One spray nozzle hangs below a drone's motor pod on this piece, and its hose must reach it without hanging loose. Down from the pod's underside, a socket with a 14.2 mm bore holds the upper end between 12 and 44 mm, with an M3 cross bolt at 24 mm that lies in the same upright plane as the hose, and the nozzle's 14 mm clamp socket takes the lower end between 151 and 165 mm; an 8 mm hose comes from the arm's side, sloping down at 36 degrees, meets the axis at 62 mm and goes on straight down into the nozzle, bending no tighter than 26 mm in radius. The nozzle weighs 40 g, landings reach 3 g, chemicals run down it, and 4,000 are needed a year.

Both sockets ask for 14 mm round, and the hose wants to run down the middle, so this is a plain tube. With 2 mm walls its bore is 10 mm, which passes the 8 mm hose with 1 mm all round. The length is 153 mm.

The hose enters through a slot in the side toward the arm. It's 9 mm wide and 26 mm long, from 47 to 73 mm below the pod: long enough for the hose to swing from its slope into the bore, and just below the upper socket. It leaves the hose only 0.5 mm on each side, and a shaking arm would chafe the hose on sharp edges, so these are rounded to 0.5 mm, inside and out, before the tube is anodised. The load at the nozzle is about 1 N, so the slot doesn't weaken the tube in any way that matters.

Drawn 6061-T6 tube is sawn to length, then slotted and cross-drilled in V-blocks. A small ball cutter on a thin neck then reaches through the slot and rounds its edges on both sides of the wall. A moulded stalk would need a long thin core for the bore and a tool of its own for 4,000 pieces. Anodising protects it from the chemicals.

The part in CadQuery (millimetres):

```python
"""Stalk tube."""

import cadquery as cq

M3_CLOSE = 3.2
MOUNT_SCREW = -24
STALK_D, STALK_WALL, STALK_FROM, STALK_TO, STALK_HOSE_BEND = 14, 2, -12, -165, -62
STALK_SLOT = (26, 9, STALK_HOSE_BEND + 2)
SLOT_EDGE = 0.5  # radius of the slot's edges, inside and out, which the hose may rub on

# The tube runs upward, which keeps its seams away from the slot's rounded edges
tube = (
    cq.Workplane("XY", origin=(0, 0, STALK_TO))
    .circle(STALK_D / 2)
    .circle(STALK_D / 2 - STALK_WALL)
    .extrude(STALK_FROM - STALK_TO)
)

screw = cq.Workplane("YZ", origin=(0, 0, MOUNT_SCREW)).circle(M3_CLOSE / 2).extrude(STALK_D, both=True)
slot = cq.Workplane("YZ", origin=(0, 0, STALK_SLOT[2])).slot2D(*STALK_SLOT[:2], angle=90).extrude(-STALK_D)
tube = tube.cut(screw).cut(slot)

reach = STALK_SLOT[0] / 2 + 1
rims = cq.selectors.BoxSelector(
    (-STALK_D, -STALK_D, STALK_SLOT[2] - reach),
    (0, STALK_D, STALK_SLOT[2] + reach),
)
result = tube.edges("not |X").edges(rims).fillet(SLOT_EDGE)
```
